- Closes and stiffens the rear end of a robot station's base frame, under a deck 390 mm wide. Heights are from the floor, lengths forward from the rear edge.
- Above: a 10 mm wide bar along the rear edge, underside at 92.
- In front: two rails, 50 wide and 42 to 112 high, end at 145, 120 to either side of the middle.
- On the rear face: two floor-anchor blocks, 85 wide and 16 to 78 high, 152 either side of the middle. Each may be pulled down with 600 N, 72 mm behind the face.
- Both ends get a 3 mm closing plate within the deck's width.
- It must stay clear of the floor.
- One per station, 200 a year, in a dusty hall.

The anchors pull behind the rear face, so each block tries to tip: 600 × 72 = 43 N m, or about 700 N as a couple over its 62 mm height. A single flat plate would flex under that. A channel with a floor and a second wall holds the rear wall at its foot, while the edge bar holds it at the top.

I bend it from 3 mm S235: 145 wide, so its front wall meets the rails, and 88 high, from 4 mm above the floor to the edge bar. The top stays open, which leaves two simple bends and access for welding. The length is 384 mm, so that two 3 mm end plates bring it to 390.

Laser cutting and a press brake need no tools of its own at 200 a year. It is welded into the frame and powder coated with it. With its end plates on, a trough without a drain would hold up to 4.5 litres of the wash water that comes before coating. Two 10 mm holes in its floor, 20 mm from the rear face and 20 mm from either end, let it out; the frame hangs deck up for this, with its rear edge slightly low.

CAD program (FreeCAD, mm):

```python
"""Tail beam. x = 0 is its front face, and x runs back to the rear edge at 145; y = 0 is the middle; z = 0 is its underside, 4 above the floor."""

import FreeCAD as App
import Part
from FreeCAD import Vector

DECK, DECK_T = 120, 8
UNDER = DECK - DECK_T
BEAM_W = 145
BEAM_T = 3
BEAM_Z = 4
HALF = 195
EDGE_H = 20
DRAIN_D, DRAIN_IN = 10, 20  # the floor's drain holes, and their distance from the rear face and the trough's ends


def rounded_block(x, z, width, height, half, r):
    """A block along y, with its two long bottom edges rounded."""
    block = Part.makeBox(width, 2 * half, height, Vector(x, -half, z))
    edges = [e for e in block.Edges
             if abs(e.CenterOfMass.z - z) < 1e-4 and abs(e.CenterOfMass.y) < 1e-4]
    return block.makeFillet(r, edges)


def trough(height, half):
    """A channel along y, open at the top, BEAM_W wide from x = 0."""
    r = 3  # inside bend radius
    outer = rounded_block(0, 0, BEAM_W, height, half - BEAM_T, r + BEAM_T)
    inner = rounded_block(BEAM_T, BEAM_T, BEAM_W - 2 * BEAM_T, height, half - BEAM_T, r)
    return outer.cut(inner)


beam = trough(UNDER - EDGE_H - BEAM_Z, HALF)
for side in (1, -1):
    drain = Part.makeCylinder(DRAIN_D / 2, 3 * BEAM_T,
                              Vector(BEAM_W - DRAIN_IN, side * (HALF - BEAM_T - DRAIN_IN), -1.5 * BEAM_T))
    beam = beam.cut(drain)  # lets the wash water out before coating

result = beam.removeSplitter()
Part.show(result)
```
